Needed: 500 a year of the part that clamps a ball screw's bearings endwise and stays tight while the screw reverses at up to 5,000 rpm.

Datum: the face of the spacer it presses on, 7.4 mm outside and 5 mm inside; distances run toward the shaft's free end.
- Shaft thread: M5 x 0.5, ending at 4.3.
- A coupling turning with the shaft begins at 4.5 and mustn't be touched.
- Axial load: 1,170 N peak.
- Locking: a brass-tipped M2 x 3 set screw, which mustn't stand out of the part or mark the thread.
- Tools come through a window above, 27 mm wide: a thin open spanner and a hexagon key.
- Room: 24 mm diameter round the shaft.
- Oily, indoors.

The thread ends at 4.3 mm and the coupling starts at 4.5, so a 4 mm nut uses nearly all the thread and leaves a 0.5 mm gap.

The set screw fixes the diameter. An 11 mm nut on a 5 mm thread has a 3 mm wall, so the M2 x 3 screw ends flush outside with its brass tip on the thread. Its hole is at mid-length.

Two flats 10 mm apart take the spanner. They lie at right angles to the set screw, so the hole keeps its full wall.

Tightened to 1.5 N m with the shaft held, the nut clamps with about 1,500 N, so the bearings stay clamped at the 1,170 N peak. Together the two forces can't load the thread with more than 2,670 N. Some 4 mm of fine thread shears over about 30 mm², or 90 MPa at that load, which C45 bears without hardening. The nut is turned and tapped from bar in one holding, which keeps its face square to the thread. The flats are then milled, the cross hole drilled in a jig and tapped M2, the M5 tap run through again to clear the burr, and the nut blackened.

The part in build123d (millimetres):

```python
"""Lock nut.

x runs along the shaft toward the spacer: the face at x = 0 looks at the coupling, and the chamfered face at x = 4 presses on the spacer.
"""

from math import radians, tan
from build123d import *

DRILL_POINT = tan(radians(31))  # height of a 118 degree point over its radius
LEAD_IN = 0.3
LOCK_D = 5
LOCK_NUT_D, LOCK_NUT_L, LOCK_NUT_FLATS = 11, 4, 10


def top_face(z, spots):
    """Places at (x, y) on a face that looks up."""
    return [Location((x, y, z)) for x, y in spots]


def turned(outline, axis=Axis.X):
    """A solid of revolution from (along, radius) points."""
    with BuildPart() as part:
        with BuildSketch(Plane.XZ):
            Polygon(*(outline if axis == Axis.X else [(r, z) for z, r in outline]), align=None)
        revolve(axis=axis)
    return part.part


def hole(places, d, depth, point=False, mouth=0):
    """Sinks a hole at each place: flat or with a drill's point, and countersunk to the diameter mouth."""
    r, sink = d / 2, max(mouth - d, 0) / 2
    lip = [(0, r + sink), (-sink, r)] if sink else [(0, r)]
    cutter = turned([(0, 0), *lip, (-depth, r), (-depth - point * r * DRILL_POINT, 0)], Axis.Z)
    with Locations(*places):
        add(cutter, mode=Mode.SUBTRACT)


bore, outside, c = LOCK_D / 2, LOCK_NUT_D / 2, LEAD_IN
with BuildPart() as nut:
    add(turned([(0, bore), (0, outside), (LOCK_NUT_L - c, outside), (LOCK_NUT_L, outside - c), (LOCK_NUT_L, bore)]))
    Box(2 * LOCK_NUT_L, LOCK_NUT_FLATS, LOCK_NUT_D + 1, mode=Mode.INTERSECT)
    hole(top_face(outside, [(LOCK_NUT_L / 2, 0)]), 2, outside)

result = nut.part
```
